A camera mast turns on a hollow spindle in two thin ball bearings, clamped by a shaft nut. A distance piece between the inner rings must take the nut's force past the balls.

- Bearings: 35 × 47 × 7 mm. The housing holds their outer rings 13 mm apart. The inner rings measure 38.8 mm outside.
- Housing bore between the bearings: 43 mm.
- Spindle: 34.99 mm diameter with a 0.5 mm lead-in. It is pushed in last, when the piece is already shut in between the bearings and cannot be reached.
- Nut: M30 × 1.5, tightened to 40 N m, or about 6.7 kN.
- The space is dry and greased.
- Yearly need: 200.

To keep the clamping force off the balls, the piece must be as long as the housing between the outer rings: 13 mm, faced to length after parting off.

Its ends are 38.5 mm across, just inside the inner rings' edge, over a bore of 35.04 mm. The end with the chamfered bore keeps 166 mm², so the nut presses it with 6,700 / 166 = 40 MPa, which 303 stainless carries easily.

Left loose in the 43 mm bore, so thin a ring could drop by more than 2 mm and block the spindle. A belt 2 mm wide and 42.5 mm across, at mid-length, therefore centres it to within 0.25 mm. The spindle's 0.5 mm lead-in then finds the bore unaided. Only the belt is that large; the rest stays clear of the outer rings. Turning makes bore, ends and belt from one bar.

The model, in build123d:

```python
"""Pan spacer. As long as the housing between the outer rings, so that the lock nut's 40 N m pass the balls by; its belt centres it."""

from build123d import *

SPINDLE_D = 35
PAN_BEARING_D = 47
PAN_BEARING_W = 7
PAN_BOSS_H = 27
SPINDLE_SHOULDER = 38.5
PAN_PASSAGE = PAN_BEARING_D - 4  # between the bearings


def outline(*points, plane=Plane.XY):
    """A closed sketch; a third number breaks that corner: a chamfer if positive, a radius if negative."""
    with BuildSketch() as sketch:
        with BuildLine():
            Polyline(*[p[:2] for p in points], close=True)
        make_face()
        for x, y, size in (p for p in points if len(p) == 3):
            corner = sketch.vertices().sort_by_distance((x, y, 0))[0]
            if size > 0:
                chamfer(corner, size)
            else:
                fillet(corner, -size)
    return plane * sketch.sketch


def section(*points):
    """Half the section of a round piece, as (radius, z)."""
    return outline(*points, plane=Plane.XZ)


bore, end, belt, length = SPINDLE_D / 2 + 0.02, SPINDLE_SHOULDER / 2, PAN_PASSAGE / 2 - 0.25, PAN_BOSS_H - 2 * PAN_BEARING_W
with BuildPart() as spacer:
    revolve(section((bore, 0), (end, 0), (end, length / 2 - 1), (belt, length / 2 - 1), (belt, length / 2 + 1), (end, length / 2 + 1), (end, length), (bore, length, 0.3)), Axis.Z)

result = spacer.part
```
